Please design the on/off key in the back of a toy drone. It has to look like part of the back and work a tact switch deep below it.

Datum: ground under the rotors' centre, y aft, z up, mm. The ABS shell is 1.1 thick and crowned: on the centre line its skin is at z 42.5 at y 20, 40.5 at y 30, 38.0 at y 40 and 34.7 at y 50. Its opening runs from y 15.3, where it is ±9.2 wide, to y 48.4, where it is ±7.4. A tongue of the shell reaches into it from behind, to y 43.1, ±2.1 wide there and ±3.1 at its root. A 1.5 pin hangs from that tongue at y 45.6.

The switch's button is at x 0, y 20.5, its top at z 29.3. It takes 2.6 N over 0.25 and must not be loaded at rest. Yearly need: 100,000.

One ABS moulding can be key, spring and plunger, so there is no hinge to fit. It follows the shell's crown with a 0.25 mm gap all round.

Its tail forks round the shell's tongue. Under the tongue a bridge joins the prongs. The shell's pin locates it there, and some 55 mm² of overlap takes cement.

The free part is 1.2 mm thick and 21.4 mm long from root to plunger. The plunger stops 0.4 mm above the button, so it moves 0.65 mm in all. Strain at the root of a flat strip would be 3 x 1.2 x 0.65 / (2 x 21.4²) = 0.26 %. The crown makes the section some 0.5 mm deeper there, with its lower edges 0.96 mm from the neutral axis, so the strain is 3 x 0.96 x 0.65 / 21.4² = 0.41 %, still low enough for daily use. Taken as a flat strip it adds about 1 N to the switch's 2.6; the crown adds more.

The power symbol is a groove 0.25 mm deep at y 20.5, over the plunger, since users press where the symbol is. There the key needs some 4 N. At y 30.4, near the key's middle and so nearer the root, it would need about 10 N. The symbol's bar ends 1.85 mm behind the key's front edge.

The part in CadQuery (millimetres):

```python
"""Power key."""

import math
import cadquery as cq

TOP_WALL = 1.1
KEY_WALL = 1.2
DRAFT = 1
PLAY = 0.1
DECK_Z = 31.2
PIN_HOLE_D = 1.7
CANOPY = [
    (-60, 46.6, 11.4, 45.6, 13.6, 42.5, 14.2, 0.8),
    (-50, 48.0, 11.7, 46.8, 13.7, 43.5, 14.3, 0.8),
    (-40, 48.4, 11.9, 47.2, 13.9, 43.5, 14.4, 0.8),
    (-30, 48.3, 11.9, 47.1, 14.0, 43.0, 14.5, 1.2),
    (-20, 47.8, 11.8, 46.6, 14.1, 42.0, 15.2, 3.0),
    (-10, 46.9, 11.6, 45.7, 13.8, 41.0, 16.4, 5.5),
    (0, 45.7, 11.3, 44.5, 13.5, 39.8, 16.8, 6.5),
    (10, 44.2, 11.0, 43.1, 13.2, 38.8, 16.4, 5.5),
    (20, 42.5, 10.7, 41.4, 12.8, 37.8, 15.4, 3.2),
    (30, 40.5, 10.3, 39.5, 12.5, 36.4, 14.8, 2.0),
    (40, 38.0, 9.7, 37.1, 12.0, 34.8, 14.6, 2.0),
    (50, 34.7, 8.9, 33.9, 10.8, 32.7, 12.8, 2.0),
    (60, 30.2, 8.0, 29.6, 9.4, 30.2, 10.8, 2.0),
]
DECK_REACH = 75
GROOVE_W = 0.5
GROOVE_DEPTH = 0.25
KEY_FRONT, KEY_REAR, KEY_NOTCH_FRONT, KEY_NOTCH_REAR, KEY_GAP = (9.2, 15.3), (7.4, 48.4), (2.1, 43.1), (3.1, 48.4), 0.25
KEY_SIGN_Y, KEY_SIGN_D = 20.5, 5  # over the plunger, where some 4 N is enough
KEY_PIN_Y, KEY_ROOT_X, KEY_TAIL_X, KEY_TAIL_Y, PLUNGER_D, PLUNGER_GAP = 45.6, 6.4, 5.8, 51, 2.4, 0.4
PCB_T = 0.8
FLIGHT_Z = 27
SWITCH_AT = (0, 20.5)
SWITCH_H = 1.5


def tan(degrees):
    return math.tan(math.radians(degrees))


def block(x0, x1, y0, y1, z0, z1):
    """A rib, pad or pocket of that size."""
    return cq.Workplane("XY", origin=(x0, y0, z0)).box(x1 - x0, y1 - y0, z1 - z0, centered=False)


def flank(poles):
    """A cubic B-spline on eight poles, with knots at 0, 1, 2, 3, 4 and 9."""
    p = [cq.Vector(*pole) for pole in poles]
    points = [
        p[0],
        p[1] * (1 / 4) + p[2] * (7 / 12) + p[3] * (1 / 6),
        p[2] * (1 / 6) + p[3] * (2 / 3) + p[4] * (1 / 6),
        p[3] * (1 / 6) + p[4] * (16 / 21) + p[5] * (1 / 14),
        p[4] * (25 / 42) + p[5] * (95 / 252) + p[6] * (1 / 36),
        p[7],
    ]
    tangents = [(p[1] - p[0]) * 3, (p[7] - p[6]) * (3 / 5)]
    return cq.Edge.makeSpline(points, tangents=tangents, parameters=[0, 1, 2, 3, 4, 9], scale=False)


def canopy(depth=0):
    """The crowned back, its flanks and the deck that they blend into, depth under the skin."""
    deck, sections = DECK_Z - depth, []
    for y, crown, crease_x, crease_z, shoulder_x, shoulder_z, foot, blend in CANOPY:
        crease = (crease_x - 0.65 * depth, crease_z - 0.9 * depth)
        poles = [
            crease, (shoulder_x - depth, shoulder_z - 0.5 * depth),
            (foot - depth - (foot - shoulder_x) / 3, (shoulder_z + 2 * DECK_Z) / 3 - 0.5 * depth), (foot - depth, deck),
        ]
        poles += [(foot + blend * k, deck) for k in (1, 2, 3)] + [(DECK_REACH, deck)]
        flanks = [flank([(side * x, y, z) for x, z in poles]) for side in (1, -1)]
        back = cq.Edge.makeThreePointArc(
            cq.Vector(crease[0], y, crease[1]), cq.Vector(0, y, crown - depth), cq.Vector(-crease[0], y, crease[1])
        )
        under = cq.Wire.makePolygon(
            [cq.Vector(x, y, z) for x, z in ((DECK_REACH, deck), (DECK_REACH, 20), (-DECK_REACH, 20), (-DECK_REACH, deck))]
        )
        sections.append(cq.Wire.assembleEdges([back, *flanks, *under.Edges()]))
    return cq.Workplane(obj=cq.Solid.makeLoft(sections))


def key_blank(gap):
    """The power key in plan, gap inside its opening, as a prism."""
    half = [KEY_FRONT, KEY_REAR, KEY_NOTCH_REAR, KEY_NOTCH_FRONT]
    return (
        cq.Workplane("XY", origin=(0, 0, 25))
        .polyline(half + [(-x, y) for x, y in half[::-1]])
        .close()
        .offset2D(-gap, "intersection")
        .extrude(25)
        .edges("|Z")
        .edges("<Y")
        .fillet(2 - gap)
        .edges("|Z")
        .filter(lambda e: e.Center().y > 40)
        .fillet(0.6)
    )


KEY_ROOT_Y = KEY_NOTCH_FRONT[1] - 1.2


def make_power_key():
    """Fast at its tail, under the shell; its free end carries the plunger."""
    sign = (
        cq.Workplane("XY", origin=(0, KEY_SIGN_Y, 35))
        .circle(KEY_SIGN_D / 2 + GROOVE_W / 2)
        .circle(KEY_SIGN_D / 2 - GROOVE_W / 2)
        .extrude(10)
        .cut(block(-1.2, 1.2, KEY_SIGN_Y - KEY_SIGN_D, KEY_SIGN_Y, 35, 45))
    )
    stroke = cq.Workplane("XY", origin=(0, KEY_SIGN_Y - 1.7, 35)).slot2D(2.8, GROOVE_W, 90).extrude(10)
    sign = sign.union(stroke).cut(canopy(GROOVE_DEPTH))

    bridge = block(-KEY_ROOT_X, KEY_ROOT_X, KEY_ROOT_Y, KEY_REAR[1] - PLAY, 25, 45).union(
        block(-KEY_TAIL_X, KEY_TAIL_X, KEY_PIN_Y, KEY_TAIL_Y, 25, 45)
    )
    root = bridge.intersect(canopy(TOP_WALL + 0.04))

    plunger_h = 43 - (FLIGHT_Z + PCB_T + SWITCH_H + PLUNGER_GAP)
    plunger = cq.Solid.makeCone(
        PLUNGER_D / 2,
        PLUNGER_D / 2 - plunger_h * tan(DRAFT),
        plunger_h,
        cq.Vector(*SWITCH_AT, 43),
        cq.Vector(0, 0, -1),
    )
    hollow = (
        canopy(KEY_WALL)
        .cut(bridge.cut(canopy(TOP_WALL + KEY_WALL)))
        .cut(cq.Workplane(obj=plunger))
    )

    pin_hole = cq.Workplane("XY", origin=(0, KEY_PIN_Y, 30)).circle(PIN_HOLE_D / 2).extrude(10)
    return (
        key_blank(KEY_GAP)
        .intersect(canopy())
        .union(root)
        .cut(hollow)
        .cut(sign)
        .cut(pin_hole)
    )


result = make_power_key()
```
